Two folding blades are joined to a drone motor by this hub. The datum is its underside on the rotor axis, with the blades along x. Below, a 9.98 mm spigot enters 3.5 mm, and M3 threads wait at (±10.5, ±12). Blade pins, 7.96 mm across and 19 mm long, stand at x = ±39. On each turn a root 20 mm across and 8 mm thick and two 0.8 mm washers, over a disc spring 18 mm across that sits 0.8 mm high. A top plate with its underside at z = 17.7 holds the pins' upper ends 3.4 mm deep and is drawn down by M5 screws at x = ±23.5. Each blade lifts with 74 N and pulls outward with 1.8 kN, and twice that pull must be held. Blades fold at least 85° both ways. Outdoor use; 30,000 a year.

Two pin seats and a centre bore must agree closely, or the propeller is out of balance. I mill the hub from 6061-T6 flat bar and bore all three in one set-up, then anodise it.

Pillars 9 mm long carry the top plate and take M5 threads 12 mm deep. They end at x = 28, 1 mm short of the roots, so the blades swing past 90° before their necks touch.

The pin seats go 5.8 mm into arms 7.9 mm thick. About half the 3.6 kN proof load on 35 mm² of seat is 51 MPa. Across the centre, the 4.5 mm floor and two 1.4 mm walls leave 83 mm²; the hub's half of the proof load gives 22 MPa there, before bending, and the top plate carries the other half.

Around each pin a recess 18.3 mm across and 0.6 mm deep takes the spring. It stands 0.2 mm proud, so the spring carries the root and the screws cannot clamp it.

The model, in CadQuery:

```python
"""Hub."""

import cadquery as cq

CLEAR = {2.5: 2.9, 3: 3.4, 4: 4.5, 5: 5.5}  # clearance holes
SPIGOT_D = 10
HUB_L, HUB_W, HUB_FLOOR, HUB_ARM = 101, 24, 4.5, 7.9
PIVOT_X, PILLAR_IN_X, PILLAR_OUT_X, PILLAR_CORNER = 39, 19, 28, 2
BRIDGE_HALF, BRIDGE_H, BRIDGE_WALL, BAY_X, HUB_FILLET = 7.7, 11.5, 1.4, 22.5, 3.2
HUB_SCREWS = [(x, y) for x in (-10.5, 10.5) for y in (-12, 12)]
EAR_R = 4.3
SCALLOP_AT, SCALLOP_R, SCALLOP_H = (32.8, 13.5), 4.5, 1  # beside each pillar
TOP_SCREW_X = 23.5
TOP_THREAD = 12
EDGE = 0.3
PIN_D = 8
PIN_IN_HUB = 5.8
ROOT_T = 8
WASHER_T = 0.8
DISC_D = 18
DISC_H = 0.8
ROOT_PLAY = 0.2  # under the root, so that the screws never clamp it
DISC_SEAT_D, DISC_SEAT_H = DISC_D + 0.3, DISC_H - ROOT_PLAY
PILLAR_H = HUB_ARM + ROOT_T + ROOT_PLAY + 2 * WASHER_T


def level(z):
    return cq.Workplane("XY", origin=(0, 0, z))


def rounded_block(length, width, height, radius):
    """A block with rounded upright edges, standing on the hub's floor."""
    return level(HUB_FLOOR).rect(length, width).extrude(height).edges("|Z").fillet(radius)


def hub_floor():
    return (
        level(0)
        .slot2D(HUB_L, HUB_W)
        .extrude(HUB_FLOOR)
        .union(level(0).pushPoints(HUB_SCREWS).circle(EAR_R).extrude(HUB_FLOOR))
        .edges("|Z")
        .edges(cq.selectors.BoxSelector((-PILLAR_IN_X, -HUB_W, 0), (PILLAR_IN_X, HUB_W, HUB_FLOOR)))
        .fillet(HUB_FILLET)
        .faces("<Z")
        .edges()
        .chamfer(EDGE)
    )


def bridge():
    """The two pillars and the bridge between them."""
    height = PILLAR_H - HUB_FLOOR
    body = rounded_block(2 * PILLAR_OUT_X, HUB_W, height, PILLAR_CORNER)
    bay = rounded_block(2 * BAY_X, HUB_W, height, HUB_FILLET)
    for side in (-1, 1):
        body = body.cut(bay.translate((0, side * (BRIDGE_HALF + HUB_W / 2), 0)))
    return body


def pivot_seat():
    """A disc seat and a blind seat for a pivot pin, with its lead-in; it goes down from z = 0."""
    return (
        cq.Workplane("XZ")
        .polyline(
            [
                (0, 0),
                (0, -PIN_IN_HUB),
                (PIN_D / 2, -PIN_IN_HUB),
                (PIN_D / 2, -DISC_SEAT_H - EDGE),
                (PIN_D / 2 + EDGE, -DISC_SEAT_H),
                (DISC_SEAT_D / 2, -DISC_SEAT_H),
                (DISC_SEAT_D / 2, 0),
            ]
        )
        .close()
        .revolve(360, (0, 0), (0, 1))
    )


arms = (
    level(HUB_FLOOR)
    .slot2D(HUB_L, HUB_W)
    .extrude(HUB_ARM - HUB_FLOOR)
    .cut(level(HUB_FLOOR).rect(2 * (PILLAR_OUT_X - PILLAR_CORNER), HUB_W).extrude(HUB_ARM - HUB_FLOOR))
)

hub = (
    hub_floor()
    .union(arms)
    .union(bridge())
    .cut(level(BRIDGE_H).rect(2 * PILLAR_IN_X, HUB_W).extrude(PILLAR_H))
    .cut(rounded_block(2 * (PILLAR_IN_X - 0.5), 2 * (BRIDGE_HALF - BRIDGE_WALL), BRIDGE_H, HUB_FILLET))
)

hub = (
    hub.cut(level(0).circle(SPIGOT_D / 2).extrude(PILLAR_H))
    .cut(cq.Workplane(obj=cq.Solid.makeCone(SPIGOT_D / 2 + 0.5, SPIGOT_D / 2, 0.5)))
    .cut(level(0).pushPoints(HUB_SCREWS).circle(CLEAR[3] / 2).extrude(PILLAR_H))
)

for x in (-PIVOT_X, PIVOT_X):
    hub = hub.cut(pivot_seat().translate((x, 0, HUB_ARM)))

hub = hub.cut(
    level(HUB_ARM)
    .rarray(2 * SCALLOP_AT[0], 2 * SCALLOP_AT[1], 2, 2)
    .circle(SCALLOP_R)
    .extrude(-SCALLOP_H)
).cut(
    level(PILLAR_H)
    .pushPoints([(-TOP_SCREW_X, 0), (TOP_SCREW_X, 0)])
    .circle(5 / 2)
    .extrude(-TOP_THREAD)
)

result = hub
```
